The cam throws the bolt of a door lock. A thumbturn's spindle always drives it; a key drives it through a slider. x runs along the axis from the cam's middle, positive to the key side. Angles run anticlockwise from the lug, seen from the key end.

- Lug radius 15 mm; it must park within a web 10 mm wide. The rest stays inside a Ø17 head.
- Clips beside it have faces at x = ±4.24.
- It rides on Ø12.95 journals ending at x = 2.7 and −3.15; the second can advance to −1.25.
- Spindle dogs: 3 thick, 11.2 across, along 30°. Tips at x = 0.5, advancing to 2.4 to push the slider clear.
- Slider: 3.9 thick, 11.2 across, along 120°, offset 0.45 toward 210°, hub Ø6.2. Front at x = 2.55, entering to 0.55.
- 2.5 N m; 40,000 turns; 100,000 a year.

Both drives meet in one inner wall, and their travel places it. The spindle's face comes to −1.25 mm and the dogs must push the slider out at 2.4 mm, so the wall runs from −1 to 2 mm. In normal use dogs and slider each stand about 1.5 mm deep in it.

A cross-shaped opening with 0.2 mm of play takes both. The slider's arm is off centre, so it enters at one angle only.

I press the cam from steel powder, sinter it, and blacken and oil it. Everything runs straight along the axis, so the die forms the cross and both recesses without milling. The 13.1 mm recesses ride on the journals and leave a ring of 1.7 mm. At 8.2 mm wide the cam has 0.28 mm between the clips. The lug widens from 4 to 5 mm, with 1 mm blends at its root, and still fits the web.

The part in CadQuery (millimetres):

```python
"""Cam."""

import cadquery as cq

BORE_D = 13
CAM_D, CAM_W, CAM_R, LUG_ROOT, LUG_TIP, LUG_BLEND = 16.5, 8.2, 15, 4, 5, 1
CAM_REST = -30
CAM_BORE, WALL_X = 13.1, (-1, 2)  # the two faces of its inner wall
EDGE = 0.3  # small chamfers and radii
HUB_D = 6.2
WING_SPAN = 11.2
WING_T = 3.9
WING_Y = 0.45
PLAY = 0.2
DOG_T = 3


def across(x):
    """The plane square to the cam's axis at x."""
    return cq.Workplane("YZ", origin=(x, 0, 0))


def wing(thickness, offset, play=0):
    """A tongue across the axis: the slider's wings, or the spindle's dogs."""
    length = WALL_X[1] - WALL_X[0]
    disc = across(WALL_X[0]).circle((WING_SPAN + play) / 2).extrude(length)
    return (
        across(WALL_X[0])
        .center(offset, 0)
        .rect(thickness + play, BORE_D)
        .extrude(length)
        .intersect(disc)
    )


def slider(play=0):
    hub = across(WALL_X[0]).circle((HUB_D + play) / 2).extrude(WALL_X[1] - WALL_X[0])
    return wing(WING_T, WING_Y, play).edges("|X").fillet(EDGE).union(hub)


def cam_body():
    """A disc with a slightly flared lug."""
    at_axis = LUG_TIP - (LUG_TIP - LUG_ROOT) * CAM_R / (CAM_R - CAM_D / 2)
    far = 2 * LUG_TIP - at_axis  # width of the flare at twice the lug's radius
    return (
        across(-CAM_W / 2)
        .polyline(
            [(-2 * CAM_R, -far / 2), (0, -at_axis / 2), (0, at_axis / 2), (-2 * CAM_R, far / 2)]
        )
        .close()
        .extrude(CAM_W)
        .intersect(across(-CAM_W / 2).circle(CAM_R).extrude(CAM_W))
        .union(across(-CAM_W / 2).circle(CAM_D / 2).extrude(CAM_W))
        .edges("|X")
        .edges("<<Y[-2]")  # lug root
        .fillet(LUG_BLEND)
        .edges("|X")
        .edges("<Y")  # lug tip
        .fillet(EDGE)
    )


def cam_slots():
    """A cross: one slot for the slider and one for the spindle's dogs."""
    axis = (0, 0, 0), (1, 0, 0)
    return (
        slider(PLAY)
        .rotate(*axis, -CAM_REST)
        .union(wing(DOG_T, 0, PLAY).rotate(*axis, 90 - CAM_REST))
    )


# bored from both ends, up to the inner wall
result = (
    cam_body()
    .cut(across(-CAM_W / 2).circle(CAM_BORE / 2).extrude(WALL_X[0] + CAM_W / 2))
    .cut(across(WALL_X[1]).circle(CAM_BORE / 2).extrude(CAM_W / 2 - WALL_X[1]))
    .cut(cam_slots())
)
```
